We need a cap for the filler of a drone's 16 L spray tank. A pilot in wet gloves opens it at every landing, and it must not leak when the craft tilts.

Datum is the tank face at the foot of the neck. The neck is 19 mm high and 106 mm across, with an 86 mm opening. Its thread has 5 mm pitch and one and a half turns, starts 8.3 mm up, and is 109.8 mm over the crest, with flanks at 26 degrees. A sponge ring, 110.4 x 93 x 4 mm, seals on the neck's top and should be squeezed by 1.2 mm.

Up to 4 L/min is pumped out, so air must get in through a bought valve that snaps into a 4 mm hole. Pesticide, fertiliser, sun. 3,000 a year.

Polypropylene resists the chemicals and bends enough to help with the thread. Plain polypropylene turns brittle in the sun and would crack, so the cap is moulded in a UV-stabilised grade. That grade bends and shrinks like the plain one, so the shape doesn't depend on it. If the cap's thread is shallow, the moulding can be pushed off its core and the tool needs no unscrewing drive. I make it 0.95 mm deep. It still overlaps the neck's thread by about 0.65 mm a side, and its flank lies under the neck's.

The skirt is 118 mm across at the foot and leans in by 5.5 degrees. It ends almost 5 mm above the tank, so it never bottoms before the ring is squeezed. The bore is 109.8 mm at the top, a little under the sponge ring, which therefore stays in the cap when it is opened.

The top is dished 11 mm deep with a 2.3 mm wall. A dish is stiffer than a flat lid, and its rounded rim gives fingers a hold. The vent's 4 mm hole is in the middle. The skirt has no ribs, so grip with wet gloves has to be tried.

The model, in FreeCAD:

```python
"""Filler cap, moulded in UV-stabilised polypropylene."""

from math import acos, atan2, cos, pi, radians, sin, tan
import FreeCAD as App
import Part
from FreeCAD import Vector

DRAFT = 1.5
CORE_DRAFT = 1.2
NECK_D = 106
NECK_H = 19
NECK_PITCH, NECK_TURNS, THREAD_Z, THREAD_H, THREAD_TIP, THREAD_FLANK = 5, 1.5, 8.3, 2.4, 1, 26  # neck and cap are moulded with their threads
CAP_D, CAP_H, CAP_LEAN, CAP_TOP, CAP_ROUND, CAP_RIM, CAP_DISH, CAP_WALL, VENT_D = 118, 20.5, 5.5, 3.5, 6.5, 47, 11, 2.3, 4
CAP_BORE, CAP_BEAD = 109.8, 0.95  # the cap's thread is as deep as strips off the mould's core
CAP_GASKET, CAP_SQUEEZE = (110.4, 93, 4), 1.2  # closed-cell EPDM sponge, which a hand squeezes


def lean(height, angle=DRAFT):
    return height * tan(radians(angle))


def coarse_thread(root, crest, start, trim=0):
    """The filler's thread. It starts at this height with these radii, and narrows with the draft of the cap's bore; trim comes off its crest."""
    base, tip = (THREAD_TIP / 2 + lean(depth, THREAD_FLANK) for depth in (abs(crest - root), trim))
    section = ((root, -base), (crest - trim, -tip), (crest - trim, tip), (root, base))

    def corners(angle):
        rise = NECK_PITCH * angle / (2 * pi)
        return [Vector((r - lean(rise, CORE_DRAFT)) * cos(angle),
                       (r - lean(rise, CORE_DRAFT)) * sin(angle),
                       start + rise + h) for r, h in section]

    half_turns = round(2 * NECK_TURNS)
    end = pi * (half_turns - 1 + 1 / cos(radians(CORE_DRAFT)))  # the last half turn is as long as the cone's slope
    steps = 36
    faces = []
    for i in range(half_turns):
        first = pi * i
        last = end if i == half_turns - 1 else pi * (i + 1)
        angles = [first + (last - first) * k / steps for k in range(steps + 1)]
        edges = []
        for points in zip(*[corners(angle) for angle in angles]):
            curve = Part.BSplineCurve()
            curve.interpolate(Points=list(points), Parameters=angles)
            edges.append(curve.toShape())
        for k in range(len(edges)):
            faces.append(Part.makeRuledSurface(edges[k - 1], edges[k]))
    for angle in (0, end):
        points = corners(angle)
        faces.append(Part.Face(Part.makePolygon(points + points[:1])))
    ridge = Part.Solid(Part.Shell(faces))
    if ridge.Volume < 0:
        ridge.reverse()
    return ridge


CAP_Z, CAP_FOOT, DISH_Z = NECK_H + CAP_GASKET[2] - CAP_SQUEEZE, CAP_TOP - CAP_H, CAP_TOP - CAP_DISH


def dished(foot, shoulder, top, rim, middle, shoulder_round, rim_round):
    """A body of the cap's shape: a skirt from the radius foot to shoulder, a rounded rim at the height top, and a dish down to middle."""

    def on_circle(r, z, radius, angle):
        return Vector(r + radius * cos(angle), 0, z + radius * sin(angle))

    # round between the skirt and the top
    slope = atan2(foot - shoulder, top - CAP_FOOT)
    shoulder_r = shoulder - shoulder_round * (1 - sin(slope)) / cos(slope)
    outer = [on_circle(shoulder_r, top - shoulder_round, shoulder_round, a)
             for a in (slope, (slope + pi / 2) / 2, pi / 2)]

    # the dish is a sphere about the axis, and the rim's round touches it from outside
    depth = top - middle
    dish = (rim ** 2 + depth ** 2) / (2 * depth)
    dish_z = middle + dish
    turn = acos((dish_z - top + rim_round) / (dish + rim_round))
    rim_r = (dish + rim_round) * sin(turn)
    inner = [on_circle(rim_r, top - rim_round, rim_round, pi / 2 + a) for a in (0, turn / 2, turn)]

    centre = Vector(0, 0, middle)
    axis_foot = Vector(0, 0, CAP_FOOT)
    skirt_foot = Vector(foot, 0, CAP_FOOT)
    half = Part.Wire([
        Part.LineSegment(centre, axis_foot).toShape(),
        Part.LineSegment(axis_foot, skirt_foot).toShape(),
        Part.LineSegment(skirt_foot, outer[0]).toShape(),
        Part.Arc(*outer).toShape(),
        Part.LineSegment(outer[2], inner[0]).toShape(),
        Part.Arc(*inner).toShape(),
        Part.Arc(inner[2], on_circle(0, dish_z, dish, turn / 2 - pi / 2), centre).toShape(),
    ])
    return Part.Face(half).revolve(Vector(0, 0, 0), Vector(0, 0, 1), 360)


def cap_body():
    """The origin is on the face that bears on the gasket."""
    return dished(CAP_D / 2, CAP_D / 2 - lean(CAP_H, CAP_LEAN), CAP_TOP, CAP_RIM, DISH_Z, CAP_ROUND, 2 * CAP_ROUND)


def cap_hollow():
    """The cap's thread lies under the neck's, flank to flank."""
    crest = CAP_BORE / 2 + lean(CAP_Z - THREAD_Z + THREAD_TIP, CORE_DRAFT) - CAP_BEAD
    under = THREAD_TIP + lean(NECK_D / 2 + THREAD_H - crest, THREAD_FLANK) + 0.05
    hollow = dished(CAP_BORE / 2 + lean(-CAP_FOOT, CORE_DRAFT), CAP_BORE / 2, 0, CAP_RIM - 2, DISH_Z - CAP_WALL, 2.5, CAP_ROUND)
    return hollow.cut(coarse_thread(crest + CAP_BEAD + 0.3, crest, THREAD_Z - CAP_Z - under))


cap = cap_body().cut(cap_hollow())
cap = cap.cut(Part.makeCylinder(VENT_D / 2, 2 * CAP_H, Vector(0, 0, -CAP_H)))

result = cap
Part.show(result)
```
